Needed: the rear cap of a servo motor, closing over its encoder to IP55. Datum: joint face z = 0, positive rearward; y toward the cable side; angles from +x.

- Bracket in front: spigot 73.96 × 4 mm with a 1 mm O-ring; M3 threads, 7 mm deep, on radius 40 at 60°, 150°, 240°, 330°. Outline 80 over flats, lobes 51 wide.
- Inside: boards 64 mm across, and cable cores out to radius 32.7 and z = 32.4.
- Cable outlet on top at z = 20: a plug 20 × 5.7 mm must pass. The cable's 14 mm square flange, 0.8 thick with 3.5 mm corner radii, needs a seat against twist, with 1.75 mm of rubber above it.
- Top plate 44 × 37.5 mm, with M3 screws at x = 14 and −17, z = 6.5 and 33; gasket 27 × 24 × 1.5 mm, a frame 2 mm wide with 5.5 mm outer corner radii.
- Length at most 53 mm; surroundings to 93 °C.
- 12,000 a year.

A closed cup with lobes is a natural die casting, here in A380. The joint face and the spigot's seat are turned, and the cable side is milled flat at 39.3 mm from the axis.

The room inside is 35 mm deep, which clears the cores by 2.6 mm, under a 3 mm end wall. Total length is 38 mm.

The cover's screw heads seat 14 mm behind the joint, so M3 × 20 screws engage 6 mm of thread. Blind cored holes lighten the other side of each lobe. They stand at 32.2° and every 90° from there, which leaves about 0.9 mm to the nearest top-plate thread.

The outlet is stepped. A 22 × 10.2 mm window passes the plug, a 14.2 mm square seat 2.55 mm deep stops the cable's flange from turning, and a 1.2 mm recess squeezes the gasket by a fifth.

CAD program (CadQuery, mm):

```python
"""Encoder cover, with its joint face at z = 0.

COVER_Z, END_Z, OUTLET_Z and the z values in LID_SCREWS count from the motor's mounting face, 102 in front of the joint.
"""

from math import radians, tan
import cadquery as cq

PITCH = {2: 0.4, 3: 0.5, 4: 0.7}
TAP_DRILL = {2: 1.6, 3: 2.5, 4: 3.3}
CLEARANCE = {2: 2.4, 3: 3.4, 4: 4.5}
POINT = 140  # carbide drills
LEAD_IN = 0.5
STOCK = 0.5  # on the machined faces of die castings
DRAFT = 0.6
PIN_DRAFT = 1
CORE_DRAFT = 1.5
SIDE, LOBE, LOBE_R, RELIEF_R = 80, 51, 2.5, 6.5
COVER_Z = 102
END_Z = 140
COVER_L = END_Z - COVER_Z
TIE_R = 41
BORE = 74
SPIGOT_ID = 69.4
SEAT_L = 4.3
POCKET_R = 1.5
COVER_WALL, COVER_EDGE, COVER_TOP = 3, 1.5, 39.3
COVER_SCREW_R = 40
COVER_SCREW_ANGLE = 60
COVER_SCREW_SEAT = 14
COVER_SINK_D = 5.9
COVER_CORE_D, COVER_CORE_L, COVER_CORE_ANGLE = 5.2, 30, 32.2  # they pass clear of the top plate's threads
WINDOW, WINDOW_R, OUTLET_Z, GASKET_HOLE = (22, 10.2), 3.5, 122, (23, 20)
LID_SCREWS = [(x, z) for x in (14, -17) for z in (108.5, 135)]
LID_TAP = 4.6
GASKET_W = 2
GASKET_PLAY = 0.1
GASKET_SEAT = 1.2
GROMMET_LIP = 2
GROMMET_GRIP = 0.25
CLAMP_FLANGE = 14
CLAMP_T = 0.8
CLAMP_PLAY = 0.2
CLAMP_SEAT = GROMMET_LIP - GROMMET_GRIP + CLAMP_T


def slope(angle):
    return tan(radians(angle))


def section(points):
    """A round piece, turned about z from its (radius, z) corners."""
    return cq.Workplane("XZ").polyline(points).close().revolve(360, (0, 0, 0), (0, 1, 0))


def drilled_depth(size, depth):
    """Depth at full diameter of the core hole under a thread."""
    return depth + 2 * PITCH[size]


def tapped(size, depth):
    """A tapped hole up from z = 0, with its drill's run-on and point."""
    drill, drilled = TAP_DRILL[size], drilled_depth(size, depth)
    return section([(0, 0), (size / 2, 0), (size / 2, depth), (drill / 2, depth), (drill / 2, drilled), (0, drilled + drill / 2 / slope(POINT / 2))]).val()


def cross():
    """The body's outline: a square with its corners relieved for the mounting bolts."""
    inner = LOBE / 2 + 1
    return (
        cq.Sketch()
        .rect(SIDE, LOBE)
        .rect(LOBE, SIDE)
        .clean()
        .vertices(cq.selectors.BoxSelector((-inner, -inner, -1), (inner, inner, 1)))
        .fillet(RELIEF_R)
        .reset()
        .vertices("<X or >X or <Y or >Y")
        .fillet(LOBE_R)
        .reset()
    )


def cover_room():
    """The cored room for the encoder, with the bore that takes the spigot."""
    step, roof = SEAT_L - STOCK, COVER_L - COVER_WALL
    wall = SPIGOT_ID / 2
    room = section([
        (0, 0),
        (BORE / 2 + LEAD_IN * slope(30), 0),
        (BORE / 2, LEAD_IN),
        (BORE / 2, SEAT_L),
        (wall - (SEAT_L - step) * slope(CORE_DRAFT), SEAT_L),
        (wall - (roof - step) * slope(CORE_DRAFT), roof),
        (0, roof),
    ])
    return room.faces(">Z").edges().fillet(POCKET_R)


def round_window(margin):
    """Length, width and corner radius of an outline that runs round the gasket's opening."""
    return GASKET_HOLE[0] + 2 * margin, GASKET_HOLE[1] + 2 * margin, WINDOW_R + margin


COVER_POCKETS = [  # outline, depth: the window for the plug, the seat of the cable clamp's flange, and the gasket's seat
    ((*WINDOW, WINDOW_R), SIDE / 5),
    ((CLAMP_FLANGE + CLAMP_PLAY, CLAMP_FLANGE + CLAMP_PLAY, WINDOW_R), CLAMP_SEAT),
    (round_window(GASKET_W + GASKET_PLAY), GASKET_SEAT),
]

# The casting, machined flat at the joint and on top
part = (
    cq.Workplane("XY", origin=(0, 0, -STOCK))
    .placeSketch(cross())
    .extrude(COVER_L + STOCK, taper=DRAFT)
    .faces(">Z")
    .edges()
    .fillet(COVER_EDGE)
)
machined = cq.Workplane("XY").box(2 * SIDE, 2 * SIDE, 2 * COVER_L, centered=(True, False, False))
part = part.intersect(machined.translate((0, COVER_TOP - 2 * SIDE, 0)))
part = part.cut(cover_room())

# Cover screws, sunk from the end
depth = COVER_L - COVER_SCREW_SEAT
sink = cq.Solid.makeCone(COVER_SINK_D / 2, COVER_SINK_D / 2 + depth * slope(PIN_DRAFT), depth)
part = part.cut(
    cq.Workplane("XY", origin=(0, 0, COVER_SCREW_SEAT))
    .polarArray(COVER_SCREW_R, COVER_SCREW_ANGLE, 360, 4)
    .eachpoint(lambda loc: sink.moved(loc), True)
)
part = part.cut(
    cq.Workplane("XY")
    .polarArray(COVER_SCREW_R, COVER_SCREW_ANGLE, 360, 4)
    .circle(CLEARANCE[3] / 2)
    .extrude(COVER_L)
)

# Cored holes over the tie screws
core = cq.Solid.makeCone(COVER_CORE_D / 2, COVER_CORE_D / 2 - COVER_CORE_L * slope(PIN_DRAFT), COVER_CORE_L)
part = part.cut(
    cq.Workplane("XY", origin=(0, 0, -STOCK))
    .polarArray(TIE_R, COVER_CORE_ANGLE, 360, 4)
    .eachpoint(lambda loc: core.moved(loc), True)
)

# Cable outlet and its lid's screws
for (length, width, radius), depth in COVER_POCKETS:
    part = part.cut(
        cq.Workplane("XZ", origin=(0, COVER_TOP, OUTLET_Z - COVER_Z))
        .rect(length, width)
        .extrude(depth)
        .edges("|Y")
        .fillet(radius)
    )
lid_hole = tapped(3, LID_TAP)
part = part.cut(
    cq.Workplane("XZ", origin=(0, COVER_TOP, 0))
    .pushPoints([(x, z - COVER_Z) for x, z in LID_SCREWS])
    .eachpoint(lambda loc: lid_hole.moved(loc), True)
)

result = part
```
